Three flexible blades on a floor robot's sweeping roller wipe fine dust off hard floors, which makes 180,000 a year. The roller's axis, the datum, runs 19.5 mm above the floor in a tunnel of 21 mm radius; each blade is held in a groove that lies on a tube of 6 mm radius, is 4 mm wide up to radius 7.3 mm, closes to a 1.5 mm slot by radius 7.7 and opens at radius 11 mm. The groove forms a V, turning 80° from the middle to each end over 76 mm, and end plugs leave 73.5 mm of it free on each side; at 1,300 rpm the blade should brush the floor without loading the motor, and worn blades may not fly out.

The blade must bend 1,300 times a minute and stay put in its groove, so it is pressed from rubber, with a parting that winds along its middle.

Its foot is T-shaped, 4 mm wide and 1.3 mm high, and lies on the tube under the groove's shoulders. At 1,300 rpm a blade of about 4 g pulls outward with only 1 N, which the foot holds along its whole length without glue.

The neck fills the 1.5 mm slot. From there the blade thins to 1.1 mm at the tip, which spreads the bend outward, though it stays sharpest where the blade leaves the slot. The tip stands at 19.7 mm radius: the floor bends it by 0.2 mm, enough to wipe and little enough to run lightly, and the tunnel is 1.3 mm away.

The blade follows the V in one piece, 146.8 mm long, and ends 0.1 mm before the plugs. Contact moves along the V, so the whole edge does not strike the floor at once.

The model, in CadQuery:

```python
"""Roller blade. Its T-shaped foot lies on the tube, under the groove's shoulders."""

import math
import cadquery as cq

ROLLER_Z = 19.5
ROLLER_HALF = 76
RAIL_R = 11
TWIST = -80
BLADE_R = ROLLER_Z + 0.2
SPINE_R = 6
PLUG_RIM = 2.5
BLADE_FOOT, BLADE_NECK = (7.3, 2), (7.7, 0.75)  # radius and half width


def chevron(section, length=ROLLER_HALF):
    """A section about the roller's axis, swept in a V from the middle to both ends."""
    return section.twistExtrude(length, TWIST * length / ROLLER_HALF).mirror("XY", union=True)


def on_circle(r, y):
    return math.sqrt(r * r - y * y), y


side = [on_circle(SPINE_R, BLADE_FOOT[1]), BLADE_FOOT, BLADE_NECK, (RAIL_R, BLADE_NECK[1]), (BLADE_R, 0.55)]
section = (
    cq.Workplane("XY")
    .transformed(rotate=(0, 0, -TWIST / 2))
    .polyline([(x, -y) for x, y in side] + side[::-1])
    .threePointArc((SPINE_R, 0), (side[0][0], -side[0][1]))
    .close()
)

result = chevron(section, ROLLER_HALF - PLUG_RIM - 0.1)
```
